Two parallel 12.68 mm shafts of an air slide need a cross-piece at their front that carries the customer's tool. Take the point midway between the shaft axes as zero: the shafts are at x ±18.25 mm, and each has an upward-facing flat, 0.5 mm deep and 4.4 mm long, to hold it by. Tools hang below on two vertical 1/4 in cap screws at x ±36.5 mm, put in from above. A 3/8-24 adjusting screw, parallel to the shafts, passes through 10.3 mm above zero and takes blows of up to 8 kN. Each shaft pushes or pulls with up to 328 N, and the tool may load the piece with 311 N downward. The machine's mounting face is 22.2 mm below zero; the space is 100 mm wide and ends 27.8 mm above. 500 a year, in oil mist.

A block of 6061-T6, 88.9 x 38.1 x 15.9 mm, is light and is milled from flat bar, then anodised against the oil mist. The tool screws set the width: 73 mm between them plus an 11.1 mm counterbore leaves 2.4 mm at each end. The lower edge stays 3.2 mm clear of the mounting face.

Both shaft holes are reamed in one set-up, so that they match the shafts' spacing, and only after the holes that cross them are made. They are 12.72 mm, which leaves about 0.03 mm of play once coated.

A 5/16-24 thread runs down from the top edge onto each shaft flat. Its set screw clamps the shaft and lets the plate come off for service. The tool screws' heads sink into counterbores 12.7 mm deep. The 3/8-24 thread goes through the full thickness, for a long hold on the adjusting screw.

CAD program (FreeCAD, mm):

```python
"""Tool plate."""

import FreeCAD as App
import Part
from FreeCAD import Vector

IN = 25.4
EDGE = 0.3  # broken edges
SHAFT_SIZE = 1 / 2 * IN  # nominal; the shafts measure 12.68
SHAFT_SPAN = 36.5
PLATE_W, PLATE_H, PLATE_T = 3.5 * IN, 1.5 * IN, 5 / 8 * IN
SHAFT_HOLE, SHAFT_MOUTH = SHAFT_SIZE + 0.02, 13.5  # 0.03 of play once plate and shaft are coated
TOOL_SPAN = 73.0
TOOL_HOLE, TOOL_CBORE, TOOL_CBORE_MOUTH = 9 / 32 * IN, 7 / 16 * IN, 11.6  # for 1/4 in cap screws
TOOL_CBORE_DEPTH, TOOL_HOLE_MOUTH = 1 / 2 * IN, 7.8
SET_D = 5 / 16 * IN
SET_MOUTH = 8.5
STOP_RISE = 13 / 32 * IN  # above the shafts
STOP_D = 3 / 8 * IN
STOP_MOUTH = 10.1

BACKWARD = Vector(0, 1, 0)
FORWARD = Vector(0, -1, 0)
UP = Vector(0, 0, 1)
DOWN = Vector(0, 0, -1)


def sink(d, mouth, direction):
    """A 90 degree countersink, d across at its mouth."""
    return Part.makeCone(d / 2, 0, d / 2, mouth, direction)


plate = Part.makeBox(PLATE_W, PLATE_T, PLATE_H, Vector(-PLATE_W / 2, -PLATE_T / 2, -PLATE_H / 2))
plate = plate.makeChamfer(EDGE, plate.Edges)

holes = []
# Shaft holes and the stop screw's thread
for x, z, d, mouth_d in (
    (-SHAFT_SPAN / 2, 0, SHAFT_HOLE, SHAFT_MOUTH),
    (SHAFT_SPAN / 2, 0, SHAFT_HOLE, SHAFT_MOUTH),
    (0, STOP_RISE, STOP_D, STOP_MOUTH),
):
    front = Vector(x, -PLATE_T / 2, z)
    back = Vector(x, PLATE_T / 2, z)
    holes.append(Part.makeCylinder(d / 2, PLATE_T, front, BACKWARD))
    holes.append(sink(mouth_d, front, BACKWARD))
    holes.append(sink(mouth_d, back, FORWARD))

# Set screw threads, and counterbored holes for the tool's screws
for side in (-1, 1):
    top = Vector(side * SHAFT_SPAN / 2, 0, PLATE_H / 2)
    holes.append(Part.makeCylinder(SET_D / 2, PLATE_H / 2, top, DOWN))
    holes.append(sink(SET_MOUTH, top, DOWN))

    top = Vector(side * TOOL_SPAN / 2, 0, PLATE_H / 2)
    bottom = Vector(side * TOOL_SPAN / 2, 0, -PLATE_H / 2)
    holes.append(Part.makeCylinder(TOOL_HOLE / 2, PLATE_H, top, DOWN))
    holes.append(Part.makeCylinder(TOOL_CBORE / 2, TOOL_CBORE_DEPTH, top, DOWN))
    holes.append(sink(TOOL_CBORE_MOUTH, top, DOWN))
    holes.append(sink(TOOL_HOLE_MOUTH, bottom, UP))

for hole in holes:
    plate = plate.cut(hole)

result = plate.removeSplitter()
Part.show(result)
```
